A toothed belt is tightened by pushing its hydraulic motor away from the spindle. We need an anchor for the M8 × 30 hexagon bolt that does the pushing.

Datum: spindle axis, at the underside of the plate that carries the motor; x toward the motor, z up. The plate is 15 mm thick and has two M8 threads at x 74, y ±16. The motor's flange hangs under it: its flat side is at x 103 and it spans z 0 to −16. The bolt's head, 5.3 mm high, pushes on that flat at y 0, and a 6.8 mm lock nut must fit.

When the spindle is lowered, the plate comes down to 6 mm above a fixed clamp whose side is at x 62, so anything deeper must pass beside it.

Belt pull can reach 2.5 kN. Oil and some chips. 40 a year.

The bolt has to push on the flange's edge, which is 16 mm deep. Its thread lies 10 mm below the plate, at half the height of a block 20 mm high and 48 mm wide.

Along x, the block is 16 mm thick, from 66 to 82. It passes the fixed clamp with 4 mm to spare and leaves 21 mm to the motor for bolt head, lock nut and spanner. With its head on the flange, the M8 × 30 bolt still fills 14 mm of thread.

Two M8 screws, 32 mm apart, hold the block from below, one on each side of the bolt. The 2.5 kN push acts 10 mm under the joint and tries to tip the block with 25 N m. About its edge, 8 mm from the screws, that is 3.1 kN shared by two screws.

Bright flat C45 is sawn to length, drilled and tapped from a jig, and blackened. The stock faces are good enough to use as they are.

The model, in OpenSCAD:

```openscad
// Tension block. The origin is the middle of its top face, at x 74 from the spindle axis; x points toward the motor and z up.

$fn = 96;

CLEAR_8 = 9;  // an M8 screw's clearance hole
TENSION_T = 16;
TENSION_W = 48;
TENSION_H = 20;
TENSION_PITCH = 32;
eps = 0.01;

TENSION_SCREWS = [for (y = [-TENSION_PITCH / 2, TENSION_PITCH / 2]) [0, y]];
TENSION_MOUTH = [TENSION_T / 2, 0, -TENSION_H / 2];

// Sinks a through hole of diameter d down from the origin
module hole(d, depth) {
    translate([0, 0, -depth - eps])
        cylinder(d = d, h = depth + 2 * eps);
}

// Under the belt plate; the head of its screw pushes on the motor's flange
module block() {
    difference() {
        translate([-TENSION_T / 2, -TENSION_W / 2, -TENSION_H])
            cube([TENSION_T, TENSION_W, TENSION_H]);
        for (p = TENSION_SCREWS)
            translate(p)
                hole(CLEAR_8, TENSION_H);
        translate(TENSION_MOUTH)
            rotate([0, 90, 0])
                hole(8, TENSION_T);
    }
}

block();
```
